At the top of a shop robot's column, a depth camera looks out through a dark window. This part holds it off the column's wall.

Datum: the wall's face, level with the camera's screw holes and midway between them.

- Camera: 110 g, 52 mm wide and 88 mm high, upright, from 24 mm below the datum to 64 mm above it. Its flat back must stand 14 mm off the wall. Two M3 threads lie 21 mm to each side.
- Its USB plug enters the back at the datum, through a 28 mm hole in the wall.
- Wall: two M4 nuts, 18 mm to each side and 45 mm below the datum.
- The camera is screwed to this part on the bench; both then go on from outside.
- Load: jolts from floor strips, about 5 N.
- Indoors, out of sight.
- 400 a year; no tooling budget.

The load is tiny and tooling is ruled out, so this is a print in PA12 that needs no further work.

The wall's nuts sit below the camera and its threads behind it. That calls for a step: a foot 4 mm thick on the wall, and a plate 62 × 30 × 4 mm whose front lies 14 mm out. Two side ribs, 3 mm thick, join them. The ribs stand at the very edges, which leaves room for the screw heads: the M3 heads stay 4 mm clear of them.

Behind the plate 10 mm stay free, enough for those heads. An opening of 18 × 13 mm in its middle lets the USB plug through in line with the hole in the wall.

The foot's screws lie 45 mm below the datum. The camera's body ends 24 mm below it, so a driver reaches them with the camera in place.

CAD program (FreeCAD, mm):

```python
"""Head mount."""

import FreeCAD as App
import Part
from FreeCAD import Vector

EAR = 4  # thickness of the foot and the plate
CLEAR = {2.9: 3.2, 3: 3.4, 4: 4.5, 5: 5.5, 6: 6.6, 8: 9}
DEPTH_CAMERA, DEPTH_HOLES, MOUNT_HOLES = (72, 28, 24), [(-21, 0), (21, 0)], [(-18, -45), (18, -45)]
HEAD_SENSOR = (1822, 14, 0)

RIB = 3
size = HEAD_SENSOR

_, reach, tilt = size
face = App.Placement(Vector(0, 0, reach), App.Rotation(Vector(1, 0, 0), tilt))
half, low = 31, MOUNT_HOLES[0][1] - 8
top, bottom = (face.multVec(Vector(0, k * DEPTH_CAMERA[1] / 2, -EAR / 2)) for k in (1, -1))

foot = Part.makeBox(2 * half, -14 - low, EAR, Vector(-half, low, 0))
width = DEPTH_CAMERA[1] + 2
plate = Part.makeBox(2 * half, width, EAR, Vector(-half, -width / 2, -EAR))
solids = [plate.transformed(face.toMatrix())]
for x in (-half, half - RIB):
    corners = [(low, EAR), (-14, EAR), (top.y, top.z), (bottom.y, bottom.z)]
    points = [Vector(x, y, z) for y, z in corners]
    profile = Part.Face(Part.makePolygon(points + points[:1]))
    solids.append(profile.extrude(Vector(RIB, 0, 0)))
mount = foot.multiFuse(solids).removeSplitter()

window = Part.makeBox(18, 13, 2 * EAR, Vector(-9, -6.5, -EAR))
cuts = [window.transformed(face.toMatrix())]
for x, y in DEPTH_HOLES:
    hole = Part.makeCylinder(CLEAR[3] / 2, EAR, Vector(x, y, -EAR))
    cuts.append(hole.transformed(face.toMatrix()))
for x, y in MOUNT_HOLES:
    cuts.append(Part.makeCylinder(CLEAR[4] / 2, EAR, Vector(x, y, 0)))
mount = mount.cut(cuts).removeSplitter()

result = mount
Part.show(result)
```
